- Closes the back of a robot's base and carries its only connector and two air inlets.
- Datum: y from the base's middle, z from its mounting face.
- Base's rear face: 153 wide at the foot, 148 at z = 160. M4 threads at y = 0 and ±68, z = 11, 82 and 153, except at the centre.
- Opening behind it: y = ±62, z = 17 to 146, less an earth lug outside y = -42 and below z = 33.
- Connector housing, size 10B: flange 93 x 43, four M4 on 83 x 32, needs a 65 x 35 window.
- Air unions: M14 thread, with 17 mm locknuts behind.
- Hands work the connector's levers and tug at the plug. The plate comes off for service.
- The underside of the base is relieved to z = 4.5 in the middle.
- Dry indoor air; 400 a year.

A flat plate does this job, so it is one laser-cut blank with no bends. I use 2 mm stainless 304, which needs no paint that levers and spanners would chip.

The outline follows the base's taper, set in 0.2 to 0.4 mm a side so that no edge stands proud. It runs from z = 4.5 to 160, with 3 mm corners. Eight 4.5 mm holes meet the base's threads. Two of them sit at mid-height, beside the connector, where the plug is pulled.

The connector stands upright in the middle at z = 82. Its flange then spans z = 35.5 to 128.5, inside the opening and above the earth lug. The window is 35 x 65 with 2 mm corners. Both air holes are 14.5 mm, at y = 48 and 14 mm above and below the connector's centre. That leaves room for a spanner between the unions and the housing.

The part in CadQuery (millimetres):

```python
"""Rear plate."""

from math import radians, tan
import cadquery as cq

CLEARANCE = {3: 3.4, 4: 4.5, 5: 5.5, 6: 6.6, 8: 9, 12: 13.5}

foot_t = 17
relief_z = 4.5
base_h = 160
base_box_w = 154
base_draft = 1
base_edge = 3
rear_t, connector_z = 2, 82
rear_taps = [(y, z) for y in (-68, 0, 68) for z in (11, connector_z, 153) if (y, z) != (0, connector_z)]
connector_window = (35, 65)
connector_screws = [(y, z) for y in (-16, 16) for z in (-41.5, 41.5)]
air_inlets = [(48, connector_z + z) for z in (-14, 14)]
air_thread = 14


def lean(height, angle):
    return abs(height) * tan(radians(angle))


def rear_plate():
    """Seen from behind: x is the robot's y, and y its height."""
    low, high = (base_box_w / 2 - 0.5 - lean(z - foot_t, base_draft) for z in (foot_t, base_h))
    window = (
        cq.Workplane("XY")
        .center(0, connector_z)
        .rect(*connector_window)
        .extrude(rear_t)
        .edges("|Z")
        .fillet(2)
    )
    return (
        cq.Workplane("XY")
        .polyline([(-low, relief_z), (low, relief_z), (high, base_h), (-high, base_h)])
        .close()
        .extrude(rear_t)
        .edges("|Z")
        .fillet(base_edge)
        .cut(window)
        .faces(">Z")
        .workplane(origin=(0, 0, 0))
        .pushPoints(rear_taps + [(y, connector_z + z) for y, z in connector_screws])
        .circle(CLEARANCE[4] / 2)
        .pushPoints(air_inlets)
        .circle(air_thread / 2 + 0.25)
        .cutThruAll()
    )


result = rear_plate()
```
